Two large gears on the weapon's shaft drive its hub through a slip clutch. Please design that gear.

From the shaft's axis and the gear's mid-plane: two 8-tooth nylon gears of module 1, 20° pressure angle, mesh on opposite sides with their axes at 16 mm. They have a tooth on the line of centres, and their teeth are 5.8 mm wide. The shaft is a cross, 4.78 mm across with 1.84 mm arms, one arm turned 7.5° from that line. Two upright axles, 4.8 mm thick, also stand 16 mm from the shaft, at right angles to the small gears. Neighbours on the shaft lie 4.0 mm above and below the mid-plane.

The clutch slips at 27 N mm per small gear, measured at this gear. The shaft turns at 630 rpm, without grease. It is pressed on by hand. Ten thousand a year.

The centre distance and the 8-tooth mates give 24 teeth of module 1. Their tips reach 12.85 mm from the axis, 0.76 mm short of the upright axles. A tooth stands over each arm of the cross. With the shaft turned by 7.5°, half a tooth's pitch, a gap then faces each small gear.

The teeth are 3.8 mm wide, inside the mates' 5.8 mm. The hub is 6.8 mm thick and 7.8 mm long, so the gear sits square on its shaft. Between hub and rim I leave four spokes, 1.6 mm wide, to keep the walls even. At slip, 54 N mm puts 1.4 N on the rim end of each spoke, about 5 MPa at its root.

Acetal runs dry against the nylon mates. The mould parts at half width, with a pin gate on the hub, and the cross hole grips on one pair of tips.

The part in CadQuery (millimetres):

```python
"""Gear 24."""

import math
import cadquery as cq

BEAM_H = 7.8
CROSS = 4.82
CROSS_ARM = 1.86
CROSS_GRIP = 4.7  # across the one pair of a cross hole's tips that grips
DRAFT = 0.6
SLOPE = math.tan(math.radians(DRAFT))
PRESSURE, ADDENDUM, DEDENDUM, THINNING = 20, 0.85, 1.2, 0.14  # the last three in modules
GEAR_FACE, GEAR_HUB = 3.8, 6.8


def polar(r, angle):
    return r * math.cos(math.radians(angle)), r * math.sin(math.radians(angle))


def cross_seat(z, wider=0):
    """The section of a cross hole. Its flanks carry the torque; only the tips on y grip, so that the hub springs oval over the axle."""
    a, rx, ry = (CROSS_ARM + wider) / 2, (CROSS + wider) / 2, (CROSS_GRIP + wider) / 2
    x, y = math.sqrt(rx**2 - a**2), math.sqrt(ry**2 - a**2)
    return (
        cq.Workplane("XY", origin=(0, 0, z))
        .moveTo(x, -a).threePointArc((rx, 0), (x, a))
        .lineTo(a, a)
        .lineTo(a, y).threePointArc((0, ry), (-a, y))
        .lineTo(-a, a)
        .lineTo(-x, a).threePointArc((-rx, 0), (-x, -a))
        .lineTo(-a, -a)
        .lineTo(-a, -y).threePointArc((0, -ry), (a, -y))
        .lineTo(a, -a)
        .close()
        .val()
    )


def cross_hole(high=BEAM_H):
    """Opens from its waist to both mouths."""
    half = high / 2 + 0.02
    tool = cq.Solid.makeLoft([cross_seat(0), cross_seat(half, 2 * half * SLOPE)], True)
    return cq.Workplane(obj=tool).mirror("XY", union=True)


def flank(module, teeth):
    """(radius, half the tooth's angle) at the root, and at three points of the involute."""
    pitch = module * teeth / 2
    base, root, tip = pitch * math.cos(math.radians(PRESSURE)), pitch - DEDENDUM * module, pitch + ADDENDUM * module
    involute = lambda r: math.sqrt((r / base) ** 2 - 1) - math.acos(base / r)
    half = lambda r: math.degrees((math.pi / 2 - THINNING) / teeth + involute(pitch) - involute(r))
    low = max(base, root + 0.1 * module)
    return [(root, half(low))] + [(r, half(r)) for r in (low, (low + tip) / 2, tip)]


def toothed(module, teeth):
    """The outline of a spur gear, a tooth on +x."""
    side = flank(module, teeth)
    outline = cq.Workplane("XY")
    for n in range(teeth):
        rise, fall = ([polar(r, n * 360 / teeth + way * half) for r, half in side] for way in (-1, 1))
        outline = outline.lineTo(*rise[0]) if n else outline.moveTo(*rise[0])
        outline = (
            outline.lineTo(*rise[1])
            .threePointArc(rise[2], rise[3])
            .lineTo(*fall[3])
            .threePointArc(fall[2], fall[1])
            .lineTo(*fall[0])
        )
    return outline.close()


teeth = 24

hub = cq.Workplane("XY").circle(GEAR_HUB / 2).extrude(BEAM_H / 2, both=True, taper=DRAFT)

windows = (
    cq.Workplane("XY")
    .circle(teeth / 2 - DEDENDUM - 1.4)
    .circle(GEAR_HUB / 2 + 0.3)
    .extrude(GEAR_FACE, both=True)
    .cut(cq.Workplane("XY").box(teeth, 1.6, 3 * GEAR_FACE))
    .cut(cq.Workplane("XY").box(1.6, teeth, 3 * GEAR_FACE))
)

result = (
    toothed(1, teeth)
    .extrude(GEAR_FACE / 2, both=True)
    .union(hub)
    .cut(windows)
    .cut(cross_hole())
)
```
